A touch panel is to be mounted behind the curved nose of a guided vehicle, out of reach of bumps and leaning back so that a standing person can read it. The nose is 1.5 mm steel with an outer radius of 700 mm about an upright axis, and has an opening 124 mm wide and 107 mm high, centred 256.5 mm above the floor; the panel's mounting face is centred at 251.5 mm, 22 mm behind the nose's outer face, and leans back 11°. The panel's front is 120 x 100 x 10 mm, its body behind 106 x 74 x 26 mm, with M3 threads 50 mm across and 44 mm up and down from its centre, and 200 mounts a year must also close the gap to the nose.

A shallow tray answers both needs: its floor holds the panel, and its four sides reach forward and close the gap, with their corners welded shut. One blank of 1.5 mm DC01 is laser-cut, bent up on all sides, welded to the inside of the nose and coated with it.

Because the floor leans back 11° behind an upright wall, the sides are deeper at the top than at the bottom. The upright sides are cut along a slope, and the top and bottom edges follow the nose's curve, so each meets the wall with a small gap for the weld.

If the sides were only as long as their bends, neighbours would stop 3.5 mm short of each other and leave all four corners open into the vehicle. So each side runs 2.3 mm further at both ends above its bend, which leaves 0.3 mm between neighbours at the inner corners. Before the tray goes into the nose, the corners are welded shut on its outside, down to the tray's floor, where the weld also fills the 3.5 mm between the ends of the bends.

Inside, the tray is 124 mm wide, level with the opening's edges, and 114 mm high. That leaves 2 mm beside the panel and 7 mm above and below. The floor has a 107 x 75 mm window for the panel's body and four 3.4 mm holes, so the screws go in from behind and none shows in front.

CAD program (OpenSCAD, mm):

```openscad
// Screen pocket. A tray that leans back behind the nose; its floor's face is at z = 0.

$fn = 96;

SKIN = 1.5;
NOSE_R = 700;
SCREEN_W = 124;
SCREEN_H = 107;
SCREEN_TILT = 11;
SCREEN_SUNK = 22;
PANEL_BODY = [106, 74];
PANEL_SCREWS = [50, 44];
CORNER_GAP = 0.2;  // each way, between neighbouring sides; welded shut
CLEAR = 3.4;  // M3, ISO 273 medium
SIDE_H = 40;
eps = 0.01;

x = SCREEN_W / 2 - SKIN;
y = SCREEN_H / 2 + 2;

// How far a flat piece of that width stands off the inside of the nose.
function sag(width) = width * width / 8 / NOSE_R;

// From the pocket's floor to the inside of the nose, on the middle line, at that height in the pocket.
function pocket_reach(y) = (SCREEN_SUNK - SKIN - 0.4) / cos(SCREEN_TILT) + y * tan(SCREEN_TILT);

function arc(r, from, to, at, steps = 24) =
    [for (i = [0 : steps]) let (a = from + (to - from) * i / steps) at + r * [cos(a), sin(a)]];

// A flange folded up along y; outward is +x, and the sheet's underside is at z = 0.
module lip(length, height, t) {
    rotate([90, 0, 0])
        linear_extrude(length, center = true)
            polygon(concat(
                [[-t, 0]],
                arc(2 * t, -90, 0, [0, 2 * t]),
                [[2 * t, height], [t, height]],
                arc(t, 0, -90, [0, 2 * t]),
                [[-t, t]]
            ));
}

// One side of the tray: its bend starts at the distance out from the middle.
module side(out, bend, run) {
    translate([out, 0, -SKIN])
        lip(bend, SIDE_H, SKIN);
    // above its bend, each side runs on to the inner corners
    translate([out + SKIN, -run / 2, SKIN])
        cube([SKIN, run, SIDE_H - 2 * SKIN]);
}

module tray() {
    translate([-x, -y, -SKIN])
        cube([2 * x, 2 * y, SKIN]);
    for (turn = [0, 180]) {
        rotate(turn)
            side(x, 2 * (y - 1), 2 * (y + SKIN - CORNER_GAP));
        rotate(turn + 90)
            side(y, 2 * (x - 1), 2 * (x + SKIN - CORNER_GAP));
    }
}

module nose_cuts() {
    off = sag(SCREEN_W + 2 * SKIN);
    end = y + SKIN - CORNER_GAP / 2;  // the cuts end within the corner gaps, clear of the neighbouring sides
    for (s = [-1, 1]) {
        translate([s * (x + 2), 0, 0])
            rotate([90, 0, 90])
                linear_extrude(4, center = true)
                    polygon([
                        [-end, pocket_reach(-end) - off],
                        [end, pocket_reach(end) - off],
                        [end, 50],
                        [-end, 50]
                    ]);
        translate([0, s * (y + 2), 0])
            rotate([90, 0, 0])
                linear_extrude(4, center = true)
                    difference() {
                        translate([0, 30])
                            square([SCREEN_W - CORNER_GAP, 54], center = true);
                        translate([0, pocket_reach(s * (y + 2)) - NOSE_R])
                            circle(NOSE_R, $fn = 1440);
                    }
    }
}

module panel_cuts() {
    translate([0, 0, -SKIN - eps])
        linear_extrude(SKIN + 2 * eps) {
            offset(r = 2)
                square([PANEL_BODY[0] + 1 - 4, PANEL_BODY[1] + 1 - 4], center = true);
            for (i = [-1, 1], j = [-1, 1])
                translate([i * PANEL_SCREWS[0], j * PANEL_SCREWS[1]])
                    circle(d = CLEAR);
        }
}

difference() {
    tray();
    nose_cuts();
    panel_cuts();
}
```
